Inside a pool robot's swivelling water nozzle, a small catch must hold the nozzle against either of two lugs while the pump runs at full speed, let go when it pauses, and stay down while the pump then runs at 40 % to turn the nozzle past the lug. Take the nozzle's upright axis as x = 0, with the water leaving toward -x, at an expected 2 m/s in the jet's core at full speed. The catch rocks about a cross axis at x = -47, z = 169.5, in slots 3.3 mm wide that begin 9.3 mm to either side. The lugs stand at 27.5 to 31.5 mm radius, between z = 175 and 182.5, on an ABS cap of 27.5 mm radius; their stopping faces lean 6° from upright, so that they press the catch down. A fixed rib, with its top at z = 168 and its outer face at x = -44.45, may serve as a stop. The channel runs from z = 162 to 186.5. The nozzle pushes with about 1 N. Pool water; 40,000 a year.

Water lifts this catch and weight drops it, so the material has to be dense and rustproof: stainless 316. Vane, toe, weight and trunnions in one small piece suit metal injection moulding.

The weight, 14 × 17 × 5 mm, lies on the inner side. Under water it pulls with about 0.08 N at 7 mm, or 0.56 N mm. Above the pivot stands a vane, 8 mm wide and 14.5 high, on a wider shoulder. At 2 m/s its narrow part alone takes about 0.19 N at 9.5 mm, 1.8 N mm, which tips it outward and raises the toe. At 40 % that falls to 0.3 N mm, and the weight keeps the toe down.

The toe is 3 mm square and reaches 18.8 mm, which clears the cap by 0.7 when down. Raised by 25°, its tip climbs 7.9 mm into the lugs' path. The plate's heel, 6.2 mm below the pivot, then meets the rib; at rest the weight lies on the rib's top.

The lean of the lugs turns the nozzle's 1 N into 0.105 N down on the toe, at about 16.5 mm: 1.7 N mm, against the 1.2 N mm that the vane has left over the weight. The missing 0.5 N mm takes a friction coefficient of only 0.03, which wet steel on ABS exceeds, so the toe holds. When the pump pauses, the push and its friction go, and the toe drops.

The part in FreeCAD (millimetres):

```python
"""Pawl. About its pivot. The jet tips the vane outward, which lifts the toe into the path of the cap's lugs; the steel weight holds it down
under water up to about half the pump's speed."""

import math
import FreeCAD as App
import Part
from FreeCAD import Vector

PAWL_PIVOT, PAWL_SWING, PAWL_WIDTH, PAWL_ARM, PAWL_PIN_D = (-47, 169.5), 25, 18, 3, 3
PAWL_REST_X, PAWL_WEIGHT = -44.4, (14, 17, 5)  # reach, width and height
PAWL_VANE, PAWL_SHOULDER = (8, 14.5), 4.5  # width and height of the vane, and height of the plate under it
HUB_R = 27.5


def lean(height, draft=1.0):
    return height * math.tan(math.radians(draft))


def plate(width, z0, z1, thickness, r):
    """An upright plate behind x = 0, its four corners rounded."""
    box = Part.makeBox(thickness, width, z1 - z0, Vector(-thickness, -width / 2, z0))
    return box.makeFillet(r, [e for e in box.Edges if e.BoundBox.XLength > thickness / 2])


def arm(reach, width, z0, z1, draft=1.0):
    """A bar from x = 0 out to its reach, narrowing by the draft on its way."""
    inset = lean(reach, draft)
    # makeWedge narrows along y, so the bar is turned to point along x
    bar = Part.makeWedge(-width / 2, 0, z0, z0 + inset, -width / 2 + inset,
                         width / 2, reach, z1, z1 - inset, width / 2 - inset)
    bar.rotate(Vector(0, 0, 0), Vector(0, 0, 1), -90)
    return bar


swing, toe = math.radians(PAWL_SWING), -PAWL_PIVOT[0] - HUB_R - 0.7
heel = (PAWL_REST_X - PAWL_PIVOT[0]) / math.sin(swing)

pawl = plate(PAWL_WIDTH, -heel, PAWL_SHOULDER, PAWL_PIN_D / 2, 1.5)
pawl = pawl.fuse(plate(PAWL_VANE[0], -heel, PAWL_VANE[1], PAWL_PIN_D / 2, 1.5)).removeSplitter()

pin_length = PAWL_WIDTH + 7
pin = Part.makeCylinder(PAWL_PIN_D / 2, pin_length, Vector(0, -pin_length / 2, 0), Vector(0, 1, 0))
pawl = pawl.fuse(pin).removeSplitter()

for reach, width, height in ((toe, PAWL_ARM, PAWL_ARM), PAWL_WEIGHT):
    bar = arm(reach, width, -PAWL_ARM / 2 - 0.025, height - PAWL_ARM / 2 + 0.025, 0.6)
    pawl = pawl.fuse(bar).removeSplitter()

result = pawl
Part.show(result)
```
